All electrics of a coating machine meet on this part, which is also the dust-tight lid of a junction box. The datum is the socket's middle, seen from the rear. The socket needs a 65 by 35 mm opening and four M4 screws at 83 by 32 mm. Inside go a board with holes at 110 by 66 mm, centred at (16, -78); a terminal rail with M4 screws at (87, -45) and (143, -45); and an M5 earth stud at (130, -104). The box's rim has an opening 200 by 143 mm, centred at (54, -47.5), and M5 threads at x -56, 54 and 164, z -127 and 32. Its 3 mm foam must be squeezed by 1 mm. Frame tubes limit the part to x above -69 and z from -138 to 43; a cover lies 37 mm behind it. The whole unit comes out rearward. Sixty a year.

The lid must stay flat between its screws or the foam leaks. The longest gap is 159 mm, up each side, so both sides have a flange. The flanges point to the rear, where 37 mm are free; they stand out 35 mm and also give a grip for drawing the unit out. Top and bottom have a screw every 110 mm and stay plain.

The plate is 2 mm DC01, laser-cut and bent twice, 242 mm wide and 173 mm high. That leaves 2 mm to the tube at the side and 4 mm above and below.

Nobody can reach a loose nut behind a closed lid. So the socket's screws get clinch nuts in 5.4 mm holes. The rail's screws get the same nuts, the board gets pressed standoffs in 4.2 mm holes, and the earth stud is pressed in too. The six rim screws pass 6 mm holes, which gives them room to find their threads through the foam.

CAD program (build123d, mm):

```python
"""Connector plate."""

from build123d import *

TUBE = 40
MODULE_T, MODULE_X, MODULE_Z = 2, (-67, 175), (-134, 39)  # it comes out to the rear, between the frame's tubes
MODULE_SCREWS = [(x, z) for x in (-56, 54, 164) for z in (-127, 32)]
SOCKET_HOLES = [(x, z) for x in (-41.5, 41.5) for z in (-16, 16)]  # housing size 10B
BOARD_AT = (16, -78)
BOARD_HOLES = [(x, y) for x in (-55, 55) for y in (-33, 33)]
DIN_X, DIN_Z, DIN_PITCH, EARTH_AT = 115, -45, 56, (130, -104)
SIDES = (-1, 1)
CUT = Mode.SUBTRACT


def point(axis, along, u, v):
    """The point so far along an axis; u and v are the other two coordinates, in the order x, y, z."""
    return {"X": (along, u, v), "Y": (u, along, v), "Z": (u, v, along)}[axis]


def boss(axis, d, start, end, at=((0, 0),), mode=Mode.ADD):
    with Locations(*[point(axis, (start + end) / 2, u, v) for u, v in at]):
        Cylinder(d / 2, abs(end - start), rotation={"X": (0, 90, 0), "Y": (90, 0, 0), "Z": (0, 0, 0)}[axis], mode=mode)


def holes(axis, d, start, end, at=((0, 0),)):
    boss(axis, d, start, end, at, CUT)


def outline(plane, corners):
    """A sketch through corners (u, v) or (u, v, radius)."""
    with BuildSketch(plane) as sketch:
        Polygon(*[c[:2] for c in corners], align=None)
        for u, v, radius in (c for c in corners if len(c) == 3):
            fillet(sketch.vertices().sort_by_distance((u, v, 0))[0], radius)
    return sketch.sketch


def slab(axis, corners, start, end, mode=Mode.ADD):
    plane = {"X": Plane.YZ.offset(start), "Y": Plane.XZ.offset(-start), "Z": Plane.XY.offset(start)}[axis]
    extrude(outline(plane, corners), end - start, dir=point(axis, 1, 0, 0), mode=mode)


def oblong(w, h, r, u=0, v=0):
    return [(u + a * w / 2, v + b * h / 2, r) for a, b in ((-1, -1), (1, -1), (1, 1), (-1, 1))]


def folded(line, t, radius=None):
    """The section of a sheet that lies to the left of a line; the inside radius is its thickness, if none is given."""
    points, r = [Vector(*p) for p in line], radius or t
    left = [Vector(a.Y - b.Y, b.X - a.X).normalized() for a, b in zip(points, points[1:])]
    near, far = [], []
    for p, a, b in zip(points, [left[0], *left], [*left, left[-1]]):
        q, turn = p + (a + b) * (t / (1 + a.dot(b))), a.cross(b).Z
        radii = [(), ()] if abs(turn) < 1e-9 else [(r + t,), (r,)] if turn > 0 else [(r,), (r + t,)]
        near.append((p.X, p.Y, *radii[0]))
        far.append((q.X, q.Y, *radii[1]))
    return near + far[::-1]


STANDOFFS = [(BOARD_AT[0] + x, BOARD_AT[1] + z) for x, z in BOARD_HOLES]
DIN_HOLES = [(DIN_X + s * DIN_PITCH / 2, DIN_Z) for s in SIDES]

(x0, x1), (z0, z1), depth = MODULE_X, MODULE_Z, TUBE - 5
with BuildPart() as part:
    slab("Z", folded([(x1, -depth), (x1, MODULE_T), (x0, MODULE_T), (x0, -depth)], MODULE_T), z0, z1)
    slab("Y", oblong(65, 35, 3), 0, MODULE_T, CUT)  # panel cut-out of housing size 10B
    holes("Y", 5.4, 0, MODULE_T, SOCKET_HOLES + DIN_HOLES)
    holes("Y", 4.2, 0, MODULE_T, STANDOFFS)
    holes("Y", 5, 0, MODULE_T, [EARTH_AT])
    holes("Y", 6, 0, MODULE_T, MODULE_SCREWS)

result = part.part
```
